Inside a small foam aircraft, the bracket of a control-surface servo is held down by one M3 x 8 screw through its 4 mm thick ear, and this part gives that screw its thread in the foam below. Measured from the screw's axis at the foam's surface, the pocket for it is about 10.5 mm wide and 5 mm deep and runs from 8 mm behind to 14 mm ahead, but the bracket's own locating heel fills the stretch beyond 8.3 mm ahead. A stalled servo's 0.25 N m, rocking the ear about its end 8 mm from the screw, pulls upward with about 31 N; the bay is dry, and 600 are needed a year.

Foam cannot hold a thread, so the pull has to be spread over a glued block. I print it in PA12, which takes a melted-in M3 insert and needs no tool.

The block is 10 x 16 x 5 mm. It fills the pocket's depth and ends 8 mm ahead of the screw, which leaves 0.3 mm to the bracket's heel. Its base, less the 4 mm hole and the chamfer, has about 120 mm² of glue area, so 31 N would be 0.26 MPa on the base alone; with some 180 mm² of glued sides it is about 0.1.

The hole goes right through. The 4 mm insert sits flush with the top, where the 4 mm of screw that passes the ear fills it. A 0.5 mm chamfer round the lower end leads the block into the foam.

CAD program (FreeCAD, mm):

```python
"""Frame anchor. Glued into the foam under the servo bracket's ear; holds a threaded insert. Drawn upside down: z = 0 is its top, at the foam's surface, and z points down into the pocket"""

import FreeCAD as App
import Part
from FreeCAD import Vector

BLOCK = (10, 16)
BLOCK_R = 2
BLOCK_T = 5
INSERT_D = 4

wide, long = BLOCK
part = Part.makeBox(wide, long, BLOCK_T, Vector(-wide / 2, -long / 2, 0))
corners = [e for e in part.Edges if abs(e.CenterOfMass.z - BLOCK_T / 2) < 0.01]
part = part.makeFillet(BLOCK_R, corners)
rim = [e for e in part.Edges if abs(e.CenterOfMass.z - BLOCK_T) < 0.01]
part = part.makeChamfer(0.5, rim)
part = part.cut(Part.makeCylinder(INSERT_D / 2, BLOCK_T))

result = part
Part.show(result)
```
